This tube carries one motor of a spraying drone, 932 mm from the arm's fold.

What it has to do:
- Take 150 N of upward thrust at the motor with at most 25 mm of sag, to keep the thrust near upright.
- Sit in a 35.1 mm socket, from 60 to 110 mm outside the fold. A 4 mm pin crosses it level, at 104.
- Carry a clamped pod from 150 mm inboard of the motor's axis to 30 mm outboard, where a lamp closes the tube.
- Take the pod's 5.7 mm pegs, above and below, 42 mm inboard of the motor.
- Pass two 4 mm leads and one of 2.5 mm inside, and let them out on top, 125 mm inboard of the motor, through a liner 19.6 mm across.
- Stand rain and spray. 1,600 a year.

Sag decides the section. The socket fixes 35 mm outside, and the free length is 932 - 110 = 822 mm. With a 1.2 mm wall the tube has 18,200 mm⁴, so it sags 150 x 822³ / (3 x 71,700 x 18,200) = 21 mm. Stress at the socket's mouth is 150 x 822 / 1,041 = 118 MPa, far below what 7075-T6 yields at. A thicker wall would only add to the present 0.32 kg.

So it is drawn tube, sawn to 902 mm, drilled in one jig and anodised. The jig matters, because the pin sets the arm's roll at one end and the pegs set the pod's at the other.

The pin's 4 mm hole runs level, through the sides, where upward bending puts next to no stress. The 20 mm lead hole does cut the top, but there the moment is only 150 x 0.125 = 19 N m and the pod clamps round it. The peg holes are 6 mm.

CAD program (build123d, mm):

```python
"""Arm tube. x runs outward from its inner end, which lies 60 mm outside the fold; z is up."""

from build123d import *

WHEELBASE = 2200
MOTOR_R = WHEELBASE / 2
PIVOT_R = 168
BLOCK_OUT = 45
LOCK_TRAVEL = 12
COLLAR_L = 45
TUBE_FROM = 60
TUBE_PIN_D = 4
TUBE_PIN_AT = BLOCK_OUT + COLLAR_L + LOCK_TRAVEL + TUBE_PIN_D / 2
TUBE_D, TUBE_WALL = 35, 1.2
TUBE_END = 30
TUBE_L = MOTOR_R + TUBE_END - PIVOT_R - TUBE_FROM
PEG_X, PEG_D = -42, 6  # keeps the pod from turning on the tube
LEAD_HOLE_X = -125
LEAD_HOLE_D = 20


def discs(points, d, plane=Plane.XY):
    with BuildSketch(plane) as sketch:
        with Locations(*points):
            Circle(d / 2)
    return sketch.sketch


TUBE_MOTOR = TUBE_L - TUBE_END

with BuildPart() as tube:
    with BuildSketch(Plane.YZ):
        Circle(TUBE_D / 2)
        Circle(TUBE_D / 2 - TUBE_WALL, mode=Mode.SUBTRACT)
    extrude(amount=TUBE_L)
    extrude(discs([(TUBE_PIN_AT - TUBE_FROM, 0)], TUBE_PIN_D, Plane.XZ), amount=TUBE_D, both=True, mode=Mode.SUBTRACT)
    extrude(discs([(TUBE_MOTOR + PEG_X, 0)], PEG_D), amount=TUBE_D, both=True, mode=Mode.SUBTRACT)
    extrude(discs([(TUBE_MOTOR + LEAD_HOLE_X, 0)], LEAD_HOLE_D), amount=TUBE_D, mode=Mode.SUBTRACT)

result = tube.part
```
